- First bone of a robot finger, between knuckle and middle joint. 4,000 a year.
- Datum: knuckle axis at (0, 0), x along the finger, y toward the pad, z along the pivots.
- Middle joint axis at (32, 2.5). Both joints have 3 mm axles and mate with parts 8 mm wide.
- A 2 mm pin at (−5, −5.5) pushes the finger closed with up to 150 N. If the finger's back is struck, the link must turn 30° further closed while the pin stays.
- A coupler, 2 mm thick and 2.6 mm wide, crosses the middle plane. Its ends go from (−2.6, 4.9) and (28.2, −1.0) when open to (4.7, 3.0) and (35.6, −1.3) when closed. A 5.2 mm spring lies beside it.
- Open stop: two fixed shoulders facing −y at y = 1.3, behind x = −5.6, from 4 to 5.4 mm either side of the middle plane.
- Overload against the stop: the middle joint pulls with 707 N along +x and 212 N along −y.
- A cover leaves 11 mm of width. Greased, indoors.

The stop decides the material. The overload's moment about the knuckle is 32 × 212 + 2.5 × 707 = 8,550 N mm. Two heels behind the knuckle take it at about 6.5 mm, so they carry 1,300 N on 4.9 mm², or 265 MPa. That suits 7075-T6, milled, with the axle holes reamed.

The link is 10.8 mm wide with an 8.2 mm gap, which gives its 8 mm neighbours 0.1 mm a side and leaves two cheeks of 1.3 mm. The pin's 150 N on both cheeks is 150 / (2 × 1.3 × 2) = 29 MPa.

The cheeks need a tie, but the coupler and spring fill the middle. I leave a web only on the pad side, from x = 14 to 26, thin at the knuckle end where the coupler runs high and thicker toward the middle joint.

For the knock, the pin has no round hole but a slot 2.1 mm wide, curved 30° about the knuckle. The pin pushes on its end to close the finger, and the link can run ahead of it.

CAD program (OpenSCAD, mm):

```openscad
// Finger link.

$fn = 96;

SIDE_GAP = 0.1;
AXLE_D = 3;
FORK_W = 8;
LINK_W = 10.8;
SMALL_EYE_R = 2.3;
MIDDLE_JOINT = [32, 2.5];
CRANK = [-5, -5.5];
FOOT_BACK = 1.3;
// the open finger's heels stop on the two fixed shoulders
KNUCKLE_R = 3.9;
SHOULDER = -5.2;
HEEL = [-7.5, FOOT_BACK - 0.05];
LINK_WEB = [[14, 3.7], [20, 2.6], [26, 1.8], [26, 4.45], [14, 4.45]];
// a push on the finger's back folds the knuckle so far ahead of the pin
FOLD = 30;
FOLD_SLOT_W = 2.1;
CUTTER_R = 2.2;
eps = 0.01;

function turned(p, angle) =
    [p.x * cos(angle) - p.y * sin(angle), p.x * sin(angle) + p.y * cos(angle)];

function heading(p) = atan2(p.y, p.x);

FOLD_END = turned(CRANK, -FOLD);

function arc(centre, r, start, turn) =
    let (n = max(1, ceil(abs(turn) * $fn / 360)))
    [for (i = [0:n]) centre + r * [cos(start + turn * i / n), sin(start + turn * i / n)]];

// Direction from the centres of discs a and b to the points where the belt touches them.
function belt_normal(a, b) =
    let (d = [b.x - a.x, b.y - a.y])
    heading(d) - acos((a[2] - b[2]) / norm(d));

// The face inside a belt that runs anticlockwise round discs [x, y, r]; a negative r is a hollow.
module outline(discs) {
    n = len(discs);
    polygon([
        for (i = [0:n - 1])
            let (
                disc = discs[i],
                centre = [disc.x, disc.y],
                r = disc[2],
                start = belt_normal(discs[(i + n - 1) % n], disc),
                end = belt_normal(disc, discs[(i + 1) % n]),
                left = ((end - start) % 360 + 360) % 360
            )
            each (r == 0 ? [centre] : arc(centre, r, start, r > 0 ? left : left - 360))
    ]);
}

// Holes right through, along Z.
module bores(d, points) {
    for (p = points)
        translate(p)
            cylinder(d = d, h = 300, center = true);
}

// Leaves only the web between two cheeks.
module slot(width, web) {
    linear_extrude(width, center = true)
        difference() {
            square(200, center = true);
            // the web's top lies in the link's open back
            for (y = [0, eps])
                translate([0, y])
                    polygon(web);
        }
}

module slot_arc(r, start, turn, width) {
    end = start + turn;
    polygon(concat(
        arc([0, 0], r + width / 2, start, turn),
        arc(r * [cos(end), sin(end)], width / 2, end, 180),
        arc([0, 0], r - width / 2, end, -turn),
        arc(r * [cos(start), sin(start)], width / 2, start + 180, 180)
    ));
}

heel = [
    [SHOULDER, HEEL.y + CUTTER_R, -CUTTER_R],
    [HEEL.x, HEEL.y - 0.4, 0.4]
];
crank = [
    [FOLD_END.x, FOLD_END.y, SMALL_EYE_R],
    [CRANK.x, CRANK.y, SMALL_EYE_R]
];
web = [for (i = [3, 4]) [LINK_WEB[i].x, LINK_WEB[i].y, 0]];

difference() {
    linear_extrude(LINK_W, center = true)
        outline(concat(
            crank,
            [
                [19, -0.8, 3],
                [MIDDLE_JOINT.x, MIDDLE_JOINT.y, 2.8],
                [28.6, web[0].y + CUTTER_R, -CUTTER_R],
                web[1],
                [0, 0, KNUCKLE_R]
            ],
            heel
        ));
    slot(FORK_W + 2 * SIDE_GAP, LINK_WEB);
    linear_extrude(2 * LINK_W, center = true)
        slot_arc(norm(CRANK), heading(FOLD_END), FOLD, FOLD_SLOT_W);
    bores(AXLE_D, [[0, 0], MIDDLE_JOINT]);
}
```
